Outer wall of a blower's spiral casing, which gathers air from the wheel and leads it upward.

- Datum: shaft axis, seen from the inlet, x right, y up, in mm.
- Wheel: 315 mm in diameter on the axis, turning counterclockwise at 1,420 rpm.
- Sides: two flat plates with inner faces 135 mm apart, cut to follow this wall.
- Start: the outlet's inner wall passes (71.75, 180.3), sloping 30° down to the right. This wall joins its underside there.
- End: outlet flange at y = 205. The opening runs from x = 71.75 to 326.
- Floor plate: top at y = −295, not to be touched.
- Air: damp, up to 600 Pa. Water must not stand in the casing.
- Quantity: 400 a year.

The passage has to widen steadily in the direction the wheel turns. A true spiral is awkward to roll, so I use four tangent quarter arcs about the corners of a 41 mm square. The outer radii are 184.5, 225.5, 266.5 and 307.5 mm, and the wall then runs straight up to the flange. Clearance from the wheel grows from about 45 mm at the top to about 168 mm at the right. The lowest point is at y = −287, 8 mm above the floor plate.

Pressure is trivial, so 2 mm mild steel serves. Bare, it would rust in the damp air, so the casing is painted inside and out after welding. A strip about 1.53 m long and 135 mm wide is laser cut, then rolled to the four radii. The smallest is some 90 times the thickness, which rolls easily.

The strip starts at 59° on the first arc, 1° beyond the joint, and so laps about 3 mm under the outlet's inner wall for the weld. A 6 mm hole at the bottom lets condensate out.

The model, in CadQuery:

```python
"""Wrapper."""

import math

import cadquery as cq

SHEET = 2
SCROLL_W = 140
SCROLL_TOP = 205
SCROLL_STEP = 41
SCROLL_R = SCROLL_TOP - SCROLL_STEP / 2
REAR_T = 3  # the rear plate carries the scroll
WRAP_W = SCROLL_W - SHEET - REAR_T
ARC_CENTRES = [(x * SCROLL_STEP / 2, y * SCROLL_STEP / 2) for x, y in ((-1, 1), (-1, -1), (1, -1), (1, 1))]
ARC_RADII = [SCROLL_R + i * SCROLL_STEP for i in range(4)]
DRAIN_D, DRAIN_ANGLE = 6, 271  # weep hole at the bottom
KNEE_ANGLE = 60
WRAP_END = KNEE_ANGLE - 1  # laps under the slope of the outlet's inner wall
MOUTH_H = 205
MOUTH_X1 = ARC_CENTRES[3][0] + ARC_RADII[3]


def on_arc(i, angle, inset=0):
    """A point of the scroll's i-th arc."""
    x, y = ARC_CENTRES[i]
    r = ARC_RADII[i] - inset
    a = math.radians(angle)
    return (x + r * math.cos(a), y + r * math.sin(a))


# out along the outer face to the mouth, back along the inner face
profile = cq.Workplane("XY").moveTo(*on_arc(0, WRAP_END))
for i in range(4):
    begin, end = max(WRAP_END, 90 * i), 90 * (i + 1)
    profile = profile.threePointArc(on_arc(i, (begin + end) / 2), on_arc(i, end))
profile = (
    profile.lineTo(MOUTH_X1, MOUTH_H)
    .lineTo(MOUTH_X1 - SHEET, MOUTH_H)
    .lineTo(*on_arc(3, 0, SHEET))
)
for i in reversed(range(4)):
    begin, end = max(WRAP_END, 90 * i), 90 * (i + 1)
    profile = profile.threePointArc(on_arc(i, (begin + end) / 2, SHEET), on_arc(i, begin, SHEET))
wrapper = profile.close().extrude(WRAP_W)

drain_x, drain_y = on_arc(3, DRAIN_ANGLE)
drain_plane = cq.Plane(
    origin=(drain_x, drain_y, WRAP_W / 2),
    xDir=(0, 0, 1),
    normal=(drain_x - ARC_CENTRES[3][0], drain_y - ARC_CENTRES[3][1], 0),
)
drain = cq.Workplane(drain_plane).circle(DRAIN_D / 2).extrude(-2 * SHEET)

result = wrapper.cut(drain)
```
